A toy Mars rover carries a solar panel on each side of its deck. This is the left one; it is for show, but children will lift the rover by it.

Datum: deck top z = 0, x = 0 over the middle axle with the front at -x, left at -y.

- The deck is flat. Its front edge is at x = -67.2, and its left edge at y = -36.4 between x = -51 and 9.
- Three locating holes, 2.75 mm across, 3 mm deep and open below, at (-59, -32), (-32, -24) and (8, -29).
- Keep clear of the mast's foot (y = -10.5, x -63.5 to -41.5) and the tail fin (from x = 40).
- The panel should spread past the deck's side like a wing and show fields of cells from a metre away.
- Load: 10 N upward at the outer edge, the weight of the rover with a phone, since a child may lift it by this panel alone.
- Indoor use and dry sand. 30,000 a year.

The panel is a flat show piece with fine relief, so I mould it in ABS, which cements well to a deck of the same plastic.

It is 1.8 mm thick and 31 mm wide, runs outward by 8° toward the rear, and ends in a slant. The outer edge runs out to y = -53.4, 17 mm past the deck.

The cells are pockets 0.45 mm deep between 0.55 mm bars, in four fields of seven rows. That leaves 1.35 mm under them. Lifted at the far corner, 10 N x 17 mm spread over some 20 mm of edge gives about 28 MPa. ABS yields at some 40 MPa, so it carries this with a margin of 1.4.

Three 2.6 mm pegs, 3 mm long, drop into the deck's holes and place the panel while the cement sets. The pegs' tips have a 0.3 mm chamfer to find the holes, and the panel's corners are rounded by 0.6 mm.

The part in CadQuery (millimetres):

```python
"""Panel left."""

import cadquery as cq

WALL = 1.8
RELIEF = 0.45
PANEL = [(-67.2, 11.5), (20, 24), (8.6, 53.4), (-67.2, 42.8)]  # inner front, inner rear, outer rear, outer front
PANEL_T, PANEL_FRAME, PANEL_BAR, PANEL_ROWS = WALL, 1.2, 0.55, 7
PANEL_FIELDS = [(0, 0.13, 4), (0.13, 0.46, 10), (0.46, 0.83, 11), (0.83, 1, 5)]  # from, to, columns
PANEL_PEGS, PANEL_PEG_D, PANEL_PEG_L = [(-59, 32), (-32, 24), (8, 29)], 2.6, 3


def panel_point(along, across):
    a, b, c, d = (cq.Vector(*p) for p in PANEL)
    p = (a + (b - a) * along) * (1 - across) + (d + (c - d) * along) * across
    return p.x, p.y


def steps(start, end, count, size):
    bar = PANEL_BAR / size
    frame = PANEL_FRAME / size
    start, end = start + frame * (0.6 if start else 1), end - frame * (1 if end == 1 else 0.6)
    pitch = (end - start + bar) / count
    return [(start + k * pitch, start + (k + 1) * pitch - bar) for k in range(count)]


def make_panel_right():
    length = (cq.Vector(*PANEL[2]) - cq.Vector(*PANEL[3])).Length
    width = PANEL[3][1] - PANEL[0][1]

    panel = cq.Workplane("XY").polyline(PANEL).close().extrude(PANEL_T).edges("|Z").fillet(0.6)
    pegs = cq.Workplane("XY").pushPoints(PANEL_PEGS).circle(PANEL_PEG_D / 2).extrude(-PANEL_PEG_L)
    panel = panel.union(pegs).faces("<Z").edges().chamfer(0.3)

    cells = cq.Workplane("XY", origin=(0, 0, PANEL_T))
    for field in PANEL_FIELDS:
        for a, b in steps(*field, length):
            for c, d in steps(0, 1, PANEL_ROWS, width):
                corners = [panel_point(a, c), panel_point(b, c), panel_point(b, d), panel_point(a, d)]
                cells = cells.polyline(corners).close()
    return panel.cut(cells.extrude(-RELIEF))


part = make_panel_right()

result = part.mirror("XZ")
```
